In each float of a bait boat, this part holds the motor in line with the propeller's stern tube. Measure from the centre of the motor's face, with y aft along the shaft and z up. The motor has a 13 mm pilot, 4 mm long, and two M3 holes at x = ±12.5 mm. The tube, 12 mm outside, begins at y = 26 with a 9 mm ball bearing flush in its end; a 5 mm spacer turns in front of the bearing. Between them runs a 12 mm coupling, from y = 8.5 to 23, whose set screws are tightened from above. The hull offers two bosses with 2.3 mm holes at x = ±26, y = 10, their tops at z = -13. The motor's torque reaches 0.14 N m, and up to 10 N of propeller thrust pushes the bearing forward out of the tube. We build 10,000 a year, for damp air and a warm motor.

Alignment matters most here, so one piece locates both motor and tube. I mould it in glass-filled nylon, which stays stiff beside a warm motor.

It is a frame of four walls, open above and below. The coupling turns inside, and a key reaches its set screws from the top. The opening is 33 mm wide and the side walls are 2.5 mm thick. The front wall, about 3 mm, takes the motor's pilot in a 13.08 mm bore. The rear wall carries a collar with a 12.08 mm bore, 5 mm deep, for the tube.

Ahead of the collar the hole narrows to 8 mm. That leaves a lip in front of the 9 mm bearing, which holds it in against the thrust, while the 5 mm spacer turns freely. Two 6 mm holes in the rear wall let a driver reach the motor's screws.

Two ears at the foot sit on the hull's bosses. At 52 mm apart, 0.14 N m loads each with only 2.7 N, and the thrust adds at most 5 N each along the shaft.

CAD program (build123d, mm):

```python
"""Motor bracket. A frame between the motor's pilot and the stern tube. The motor's face lies at y = 0, its axis on y. Drawn upside down, with the ears' seats at z = 13: a half turn about y brings them down onto the hull's bosses at z = -13."""

import math
from build123d import *

DRAFT = 0.5  # bosses, ribs and cored holes
CLEAR_D = 3.4
MOTOR_Y = 94
MOTOR_PILOT = (13, 4)
MOTOR_HOLES = 25
TUBE_Y = 120
TUBE_D = 12
TUBE_BORE = 8
BRACKET_HALF, BRACKET_Z, BRACKET_T, BRACKET_COLLAR, BRACKET_EAR = 19, (-10, 13), 3, (16, 5), (26, 10)
UP = (Align.CENTER, Align.CENTER, Align.MIN)
SIDES = (1, -1)  # the two sides of the shaft


def tan(angle):
    return math.tan(math.radians(angle))


def level(z):
    return Plane.XY.offset(z)


def across(y):
    return Plane((0, y, 0), x_dir=(1, 0, 0), z_dir=(0, 1, 0))


def pairs(points):
    return [(s * p[0], *p[1:]) for p in points for s in SIDES]


def post(d, height, draft=DRAFT):
    """A drafted pin from z = 0, up or down, that starts d across and widens."""
    return Solid.make_cone(d / 2, d / 2 + abs(height) * tan(draft), abs(height), Plane.XY if height > 0 else Plane.YX)


def pad(width, length, radius, height, draft):
    """A rounded block from z = 0, up or down, that starts at the given size and widens."""
    with BuildPart() as block:
        for z in (0, height):
            more = abs(z) * tan(draft)
            with BuildSketch(level(z)):
                RectangleRounded(width + 2 * more, length + 2 * more, radius + more)
        loft(ruled=True)
    return block.part


def bracket_room():
    """The opening in the bracket's frame, in which the coupling turns."""
    fore, aft = BRACKET_T - BRACKET_Z[1] * tan(DRAFT), TUBE_Y - MOTOR_Y - 2.4
    return Pos(0, (fore + aft) / 2, BRACKET_Z[1]) * pad(2 * BRACKET_HALF - 5, aft - fore, 1, BRACKET_Z[0] - BRACKET_Z[1], -DRAFT)


length, (low, high) = TUBE_Y - MOTOR_Y, BRACKET_Z
with BuildPart() as bracket:
    with Locations((0, length / 2, high)):
        add(pad(2 * BRACKET_HALF, length, 2, low - high, -DRAFT))
    with Locations((0, 0, low)):
        Box(2 * BRACKET_HALF - 5, 1, high - low, align=(Align.CENTER, Align.MIN, Align.MIN))  # the motor's seat is square
    with BuildSketch(level(high)):
        with Locations((0, BRACKET_EAR[1])):
            SlotOverall(2 * BRACKET_EAR[0] + 9, 9)
        with Locations(*pairs([BRACKET_EAR])):
            Circle(CLEAR_D / 2 + 0.1, mode=Mode.SUBTRACT)
    extrude(amount=-BRACKET_T)
    add(bracket_room(), mode=Mode.SUBTRACT)
    with Locations(across(length - 1)):
        add(post(BRACKET_COLLAR[0] + 0.3, BRACKET_COLLAR[1] + 1, -1.5))
    with Locations(across(length)):
        Cylinder(TUBE_D / 2 + 0.04, 10, align=UP, mode=Mode.SUBTRACT)
        Cylinder(TUBE_BORE / 2, 10, mode=Mode.SUBTRACT)  # the lip holds the fore bearing in
        with GridLocations(MOTOR_HOLES, 1, 2, 1):
            Cylinder(3, 10, mode=Mode.SUBTRACT)
    with Locations(across(0)):
        Cylinder(MOTOR_PILOT[0] / 2 + 0.04, 10, mode=Mode.SUBTRACT)
        with GridLocations(MOTOR_HOLES, 1, 2, 1):
            Cylinder(CLEAR_D / 2, 10, mode=Mode.SUBTRACT)

result = bracket.part
```
